- Joins two concentric conductors on a potentiometer's board electrically as the rotor turns.
- Datum: the axis and the rotor's flat rear face, seen from the front with y up.
- Conductors: radii 3.3 to 5.0 mm (resistor) and 1.8 to 3.0 mm (pick-up), both 0.985 mm behind the datum face.
- Rotor: 0.8 mm studs at (-3.9, ±1.0) and (3.9, 0), headed over after fitting, and a 3.6 mm boss at the centre.
- The resistor must be touched 21.2° clockwise from the y axis.
- Contact force: 0.1 to 0.6 N on each conductor.
- Motion: 300° both ways, 15,000 cycles, with up to 0.2 mm of sideways wander.
- Housing wall: 5.3 mm from the axis.
- Current: about 1.5 mA, oiled, indoors.
- Quantity: 2,000,000 a year.

Small steady forces call for long thin springs. I use 0.12 mm spring-hard phosphor bronze from a progressive die, with the fingers along the grain.

Three fingers run on the resistor and two on the pick-up, each 0.3 mm wide, so one lifted finger doesn't break the circuit. They curve with the rings where they touch. They keep 0.28 and 0.24 mm inside the conductors' edges, more than the 0.2 mm of wander.

The fingers are formed 6° beyond where they sit, for an estimated 0.14 N on each conductor. The shorter pair, 4.0 mm long, bends 0.42 mm. That is 0.47% strain, about 520 MPa against a yield of 650. The toes turn up 0.12 mm so that they slide both ways.

A bar with three 0.9 mm holes fits the studs at one angle only. It is bridged round the boss with a 3.9 mm hole.

The model, in FreeCAD:

```python
"""Wiper."""

import math

import FreeCAD as App
import Part
from FreeCAD import Vector

WIDTH = 12.0
COLLECTOR_R = 2.4
TRACK_R = 4.15
INK_T = 0.015
STUD_X = 3.9
STUD_Y = 1.0
WIPER_T, WIPER_ROOM = 0.12, 1.0
FINGER_WIDTH, FINGER_PITCH, TRACK_FINGERS, RING_FINGERS = 0.3, 0.42, 3, 2
FINGER_ROOT, RELIEF, TRACK_CONTACT, RING_CONTACT, TOE, TOE_RISE = 3.1, 0.2, 1.5, 0.9, 0.4, 0.12
WIPER_HOLE, BRIDGE_R, BAR_WIDTH, STUD_HOLE = 3.9, 3.2, 2.4, 0.9
WIPER_R = TRACK_R + ((TRACK_FINGERS - 1) * FINGER_PITCH + FINGER_WIDTH) / 2
RING_OUT = COLLECTOR_R + ((RING_FINGERS - 1) * FINGER_PITCH + FINGER_WIDTH) / 2
STUDS = [(-STUD_X, -STUD_Y), (-STUD_X, STUD_Y), (STUD_X, 0)]  # two hold the fingers' roots; the wiper fits one way only
CONTACT_Z = WIPER_T / 2 + INK_T - WIPER_ROOM
TRACK_LINE, RING_LINE = [[(-WIPER_R, -WIPER_T / 2), (-FINGER_ROOT, -WIPER_T / 2, 2 * WIPER_T),
                          (x, CONTACT_Z, 2 * WIPER_T), (x + TOE, CONTACT_Z + TOE_RISE)] for x in (TRACK_CONTACT, RING_CONTACT)]


def strip(line, thickness):
    """Bent strip about its middle line; a bend is (x, z, inner radius)."""
    angles = [math.atan2(q[1] - p[1], q[0] - p[0]) for p, q in zip(line, line[1:])]

    def side(offset):
        points = []
        for p, a, b in zip(line, angles[:1] + angles, angles + angles[-1:]):
            reach, middle = offset / math.cos((b - a) / 2), (a + b) / 2
            points.append((p[0] - reach * math.sin(middle), p[1] + reach * math.cos(middle)))
        return points

    upper, lower = side(thickness / 2), side(-thickness / 2)
    outline = [Vector(x, -WIDTH, z) for x, z in upper + lower[::-1]]
    body = Part.Face(Part.makePolygon(outline + outline[:1])).extrude(Vector(0, 2 * WIDTH, 0))
    for p, a, b, top, bottom in zip(line[1:-1], angles, angles[1:], upper[1:-1], lower[1:-1]):
        inner, outer = (top, bottom) if b > a else (bottom, top)
        for (x, z), radius in ((inner, p[2]), (outer, p[2] + thickness)):
            corner = Vector(x, 0, z)
            edge = min(body.Edges, key=lambda e: e.CenterOfMass.distanceToPoint(corner))
            body = body.makeFillet(radius, [edge])
    return body


def span(u0, u1, v0, v1, depth=WIPER_ROOM):
    """Block from u0 to u1 and from v0 to v1, by default as deep as the wiper's room."""
    return Part.makeBox(u1 - u0, v1 - v0, depth, Vector(u0, v0, -depth))


def disc(radius, depth, x=0, y=0):
    """Upright cylinder with its top at z = 0."""
    return Part.makeCylinder(radius, depth, Vector(x, y, -depth))


def wiper_plate():
    """Stud bar, bridged round the spacer, with the roots of both sets of fingers at its left."""
    bar = span(-WIDTH / 2, WIDTH / 2, -BAR_WIDTH / 2, BAR_WIDTH / 2, WIPER_T)
    bridge = disc(BRIDGE_R, WIPER_T).common(span(-WIDTH, WIDTH, 0, WIDTH))
    roots = span(-WIDTH, -FINGER_ROOT - RELIEF, -RING_OUT, WIDTH, WIPER_T)
    plate = bar.multiFuse([bridge, roots]).common(disc(WIPER_R, WIPER_T))
    plate = plate.cut(disc(WIPER_HOLE / 2, WIPER_T))
    for x, y in STUDS:
        plate = plate.cut(disc(STUD_HOLE / 2, WIPER_T, x, y))
    return plate.removeSplitter()


def track_fingers():
    """Curved fingers that run on the carbon."""
    fingers = []
    for k in range(TRACK_FINGERS):
        radius = WIPER_R - k * FINGER_PITCH
        fingers.append(disc(radius, WIPER_ROOM).cut(disc(radius - FINGER_WIDTH, WIPER_ROOM)))
    room = span(-FINGER_ROOT - RELIEF, TRACK_CONTACT + TOE, 0, WIDTH)
    return fingers[0].multiFuse(fingers[1:]).common(room)


def ring_fingers():
    """Fingers that run on the collector, on the other side of the axis: straight, then curved with the ring."""

    def tongue(radius):
        return disc(radius, WIPER_ROOM).fuse(span(-WIPER_R, 0, -radius, radius)).removeSplitter()

    fingers = []
    for k in range(RING_FINGERS):
        radius = RING_OUT - k * FINGER_PITCH
        fingers.append(tongue(radius).cut(tongue(radius - FINGER_WIDTH)))
    room = span(-FINGER_ROOT - RELIEF, RING_CONTACT + TOE, -WIDTH, 0)
    return fingers[0].multiFuse(fingers[1:]).common(room)


wiper = wiper_plate()
for line, fingers in ((TRACK_LINE, track_fingers()), (RING_LINE, ring_fingers())):
    wiper = wiper.fuse(strip(line, WIPER_T).common(fingers))

result = wiper.removeSplitter()
Part.show(result)
```
